Across the foot of a stacker's lifting carriage, one piece joins two forks, each with 9.8 kN at 600 mm from its pallet face, to two 25 mm cheeks that meet its other face 176 to 201 from the middle, from 106 above the floor up, and to a 10 mm back plate, 666 wide, that stands on it at 228. Each fork brings two upright shanks, 25 wide, at 113 to 138 and 260 to 285 from the middle and up to 150 high, and between them a top plate at 80 to 90, with a fixed leg 75 high passing below; the mast foot ends 48 from the pallet face. A camera (body 90 x 32, height 165, M5 at 60 each side), an M18 switch that must see boards at 100 to 144 or 90 to 134, a junction box (M5 at 42 each side) and a cable to each fork also sit here, on 300 pieces a year.

The forks try to rotate out of the bar, so the joint needs depth. I cut the bar from 40 mm S355 plate, which leaves 8 to the mast foot. The shanks stand in slots 0.5 wider on each side, and the fork's top plate runs through between them, over the leg.

Both faces are milled with 15 x 45 degree bevels round these slots. That leaves a 10 mm land, so the welds go in from both sides over most of the thickness. Four 7 mm holes hold the bar for the milling.

Above the slots 77 mm of solid bar remain, and the cheeks meet it in line with the forks, so the load takes a short way.

The switch screws into an M18 x 1 thread at 115, inside both board ranges; the program draws it as a plain 18 mm hole. The camera looks through a 98 x 50 window. The M5 threads are blind, 14 deep, so they don't break through the pallet face. A 13 mm hole beside each fork takes its cable.

CAD program (build123d, mm):

```python
"""Heel bar, lying on its pallet face: x runs across from the middle, y is the height above the floor, z runs from the pallet face toward the mast."""

from build123d import *

def mirrored(points):
    """The points, then their images across x = 0 in reverse order."""
    return [*points, *[(-x, *rest) for x, *rest in reversed(points)]]


SIDES = (1, -1)  # right, left
LEG_X = 199
TOOLING_D = 7
HEEL_TOOLING = mirrored([(240, 200), (65, 110)])
HEEL_T = 40
HEEL_TOP = 228
CARRIAGE_HALF = 345
FORK_W = 172
FORK_Z = 30
FORK_TOP = 90
FORK_BAR = 25
SHANK_TOP, SHANK_FIT = 150, 0.5  # each bar is one piece with its shank, which stands in a slot of the heel bar
HEEL_BEVEL = 15  # both faces of the heel bar are bevelled round shanks and tongue, welded full and capped with a fillet: the seams average 55 MPa at rated load
GUARD_SCREW_Z = 51
FORK_CABLE_Z = GUARD_SCREW_Z + 9.5
FORK_CABLE_HOLE = 13
CAMERA_Z, CAMERA_SIZE, CAMERA_SCREW_X = 165, (90, 32, 30), 60
PALLET_SWITCH_Z = 115
JUNCTION_AT, JUNCTION_SIZE = (-60, 207), (70, 30, 24)


def outline(points, plane=Plane.XY):
    """A polygon; a third number rounds that corner."""
    with BuildSketch() as shape:
        with BuildLine():
            Polyline(*[p[:2] for p in points], close=True)
        make_face()
        for x, y, radius in (p for p in points if len(p) == 3 and p[2]):
            fillet(shape.vertices().sort_by_distance((x, y, 0))[0], radius)
    face = shape.face()
    return plane * (face if face.normal_at().Z > 0 else -face)


def pierce(diameter, points):
    """Round holes in the open sketch."""
    with Locations(*points):
        Circle(diameter / 2, mode=Mode.SUBTRACT)


def drum(diameter, z0, z1, points=((0, 0),), mode=Mode.ADD):
    with Locations(*[(x, y, (z0 + z1) / 2) for x, y in points]):
        Cylinder(diameter / 2, abs(z1 - z0), mode=mode)


def bore(diameter, z0, z1, points=((0, 0),)):
    drum(diameter, z0, z1, points, Mode.SUBTRACT)


def slab(shape, thickness, *drilled):
    """A flat piece from its outline and (diameter, points) for each size of hole."""
    with BuildPart() as piece:
        with BuildSketch():
            add(shape)
            for diameter, points in drilled:
                pierce(diameter, points)
        extrude(amount=thickness)
    return piece.part


FORK_INNER = LEG_X - FORK_W / 2
HEEL_CABLE_X = FORK_INNER - HEEL_BEVEL - 10
CAMERA_SCREWS = [(side * CAMERA_SCREW_X, CAMERA_Z) for side in SIDES]
JUNCTION_SCREWS = [(JUNCTION_AT[0] + side * (JUNCTION_SIZE[0] / 2 + 7), JUNCTION_AT[1]) for side in SIDES]


def heel_notch(past=0):
    """For two shanks and the tongue of the right fork's top."""
    inner, outer = ((x - SHANK_FIT, x + FORK_BAR + SHANK_FIT) for x in (FORK_INNER, FORK_INNER + FORK_W - FORK_BAR))
    top = (SHANK_TOP + SHANK_FIT, 3 * SHANK_FIT)
    return [(inner[0], FORK_Z - past), *[(x, *top) for x in inner], (inner[1], FORK_TOP), (outer[0], FORK_TOP), *[(x, *top) for x in outer], (outer[1], FORK_Z - past)]


def heel_blank():
    half = [*heel_notch(), (CARRIAGE_HALF, FORK_Z, 5), (CARRIAGE_HALF, HEEL_TOP - 12), (CARRIAGE_HALF - 12, HEEL_TOP)]
    with BuildSketch() as shape:
        add(outline(mirrored(half)))
        with Locations((0, CAMERA_Z)):
            RectangleRounded(CAMERA_SIZE[0] + 8, CAMERA_SIZE[1] + 18, 6, mode=Mode.SUBTRACT)
    return slab(shape.sketch, HEEL_T)


def round_notch(edge):
    middle = edge @ 0.5
    return abs(abs(middle.X) - LEG_X) < FORK_W / 2 + 1 and middle.Y < SHANK_TOP + 1

with BuildPart() as bar:
    add(heel_blank())
    chamfer(bar.faces().filter_by(Plane.XY).edges().filter_by(round_notch), HEEL_BEVEL)
    bore(FORK_CABLE_HOLE, 0, HEEL_T, mirrored([(HEEL_CABLE_X, FORK_CABLE_Z)]))
    bore(18, 0, HEEL_T, [(0, PALLET_SWITCH_Z)])
    bore(TOOLING_D, 0, HEEL_T, HEEL_TOOLING)
    bore(5, HEEL_T - 14, HEEL_T, CAMERA_SCREWS + JUNCTION_SCREWS)

result = bar.part
```
